Two of these hold a motor tube, 19.3 mm outside, in the middle of a rocket's body tube of 33.0 mm bore. They are glued to both tubes and to the ends of a paper sleeve between them, 32 mm long, 32.7 mm outside and 0.5 mm in wall. A spring strip 2.5 mm wide and 0.46 mm thick lies along the outside of the motor tube and must be held down on it; the part has to slide on over this strip. The motor pushes forward with 14 N. Then an ejection charge puts 1 bar on the front of the assembly, which must stay gas-tight once glued. The yearly need is 4,000.

A flat ring does all of this, and at 4,000 a year a laser can cut its rim, bore and notch from 1.5 mm card without any tooling. A steel-rule die would be quicker, but the notch goes only 0.46 mm deeper than the bore, and a rule about 0.7 mm thick can't be bent to so small a step.

The rim is 32.7 mm and the bore 19.6 mm, which leaves 0.3 mm on each diameter for glue. A notch 3 mm wide lets the ring pass over the strip and then holds it down with 0.15 mm to spare; glue closes the rest against the gas. Above the notch 6.1 mm of card remain.

The motor tube hangs on the rings too, so they carry the gas on the whole bore: 855 mm² x 0.1 N/mm² = 85 N. The sleeve supports the front ring at its rim, where the shear is at most 85 / (π x 31.7 x 1.5) = 0.6 MPa, little for card. The glue on both tubes keeps it from dishing. The 14 N of thrust is less still.

The model, in FreeCAD:

```python
"""Centering ring."""

import FreeCAD as App
import Part
from FreeCAD import Vector

PLAY = 0.3  # on the diameter of a glued paper seat
BODY_BORE = 33
MOTOR_TUBE_D = 19.3
RING_T = 1.5
HOOK_T = 0.46
NOTCH_W = 3  # for the hook, in the centering rings
RING_BORE = MOTOR_TUBE_D + PLAY
PLUG_D = BODY_BORE - PLAY
NOTCH_R = MOTOR_TUBE_D / 2 + HOOK_T + PLAY / 2

notch = Part.makeBox(NOTCH_W, NOTCH_R, RING_T, Vector(-NOTCH_W / 2, 0, 0))  # holds the hook down

ring = Part.makeCylinder(PLUG_D / 2, RING_T)
bore = Part.makeCylinder(RING_BORE / 2, RING_T)

result = ring.cut(bore).cut(notch).removeSplitter()
Part.show(result)
```
